This part hangs a ring lamp round a camera lens and keeps fingers off the glass. Someone must still be able to turn the lens's rings and its locking screw.

Heights run down from the underside of the camera bracket, angles anticlockwise from the right, seen from above.
- The bracket is 5 thick, with M3 screw holes on a 43 circle at 0°, 180° and 270°.
- The lens is 30 across and ends at 39. Its rings lie between 4 and 33. The locking screw is at 25, faces 208° and reaches 17 from the axis.
- The lamp's plate is 2 thick with a 36 bore, and has M3 clearance holes on a 65 circle at 0°, 120° and 240°.

Lamp and plate weigh 0.3 kg. A knock of 50 N may hit the lamp's lower edge, 25 below your part. 100 a year.

Everything here is round about the lens, so the part is a sleeve turned from 6061-T6 tube.

The bore is 36, which clears the locking screw by 1 mm. The outside is 50. That 7 mm wall puts the 43 mm screw circle in its middle and leaves 2 mm of metal on each side of an M3 thread.

The sleeve is 50 long, so the lens ends 11 mm inside it. At the bottom a flange, 75 across and 4 thick, takes the lamp's plate with three M3 threads.

A window 24 wide and 30 high, milled at 208°, opens the wall from 9.5 to 39.5 mm down. Fingers reach the rings and the locking screw there. The knock gives 50 x 65 = 3,250 N mm at the window's top. Even with half the tube's 8,970 mm³ section modulus left, that is under 1 MPa.

The model, in FreeCAD:

```python
"""Light holder. A sleeve round the lens, with a window for its focusing ring; it hangs from z = 0."""

import FreeCAD as App
import Part
from FreeCAD import Vector
import math

PITCH = {2: 0.4, 2.5: 0.45, 3: 0.5, 4: 0.7, 5: 0.8, 6: 1, 8: 1.25}  # ISO metric coarse
LEAD = 0.4  # lead-in chamfer
HOLDER_D, HOLDER_BORE, HOLDER_H, HOLDER_FLANGE, HOLDER_CIRCLE, HOLDER_WINDOW, HOLDER_WINDOW_ANGLE, HOLDER_WINDOW_Z = 50, 36, 50, (75, 4, 65), 43, (24, 30), 208, -24.5
UP, DOWN = Vector(0, 0, 1), Vector(0, 0, -1)


def turned(*corners):
    """The half section of a round piece. A corner is (diameter, z), or (diameter, z, chamfer)."""
    points, spots = [], [Vector(c[0] / 2, 0, c[1]) for c in corners]
    for k, (corner, spot) in enumerate(zip(corners, spots)):
        neighbours = spots[k - 1], spots[(k + 1) % len(spots)]
        points += [spot + (n - spot).normalize() * corner[2] for n in neighbours] if len(corner) > 2 else [spot]
    return Part.Face(Part.makePolygon(points + [points[0]]))


def drill(shape, d, depth, place, direction=DOWN):
    return shape.cut(Part.makeCylinder(d / 2, depth, place, direction))


def tap_blind(shape, m, depth, place, spare=2.0):
    shape = drill(shape, m, depth, place)
    return drill(shape, m - PITCH[m], depth + spare * PITCH[m], place)


def circle_of(d, angles, z=0.0):
    """Places on a circle about z. angles: a list, or a count."""
    angles = [360 * k / angles for k in range(angles)] if isinstance(angles, int) else angles
    return [Vector(d / 2 * math.cos(math.radians(a)), d / 2 * math.sin(math.radians(a)), z) for a in angles]


HOLDER_SCREWS = (0, 180, 270)

flange_d, flange_t, circle = HOLDER_FLANGE
holder = turned((HOLDER_BORE, 0), (HOLDER_D, 0, LEAD), (HOLDER_D, flange_t + 6 - HOLDER_H), (HOLDER_D + 4, flange_t + 4 - HOLDER_H), (HOLDER_D + 4, flange_t - HOLDER_H),
                (flange_d, flange_t - HOLDER_H, LEAD), (flange_d, -HOLDER_H), (HOLDER_BORE, -HOLDER_H, LEAD)).revolve(Vector(0, 0, 0), UP, 360)

width, height = HOLDER_WINDOW
window = Part.makeBox(HOLDER_D / 2, width, height, Vector((HOLDER_D + 8) / 2 - HOLDER_D / 2, -width / 2, HOLDER_WINDOW_Z - height / 2))
window = window.makeFillet(3.2, [e for e in window.Edges if e.BoundBox.XLength > 1])
window.rotate(Vector(0, 0, 0), UP, HOLDER_WINDOW_ANGLE)
holder = holder.cut(window)

for place in circle_of(HOLDER_CIRCLE, HOLDER_SCREWS):
    holder = tap_blind(holder, 3, 5.8, place)
for place in circle_of(circle, 3, -HOLDER_H):
    holder = drill(holder, 3, flange_t, place, UP)

result = holder
Part.show(result)
```
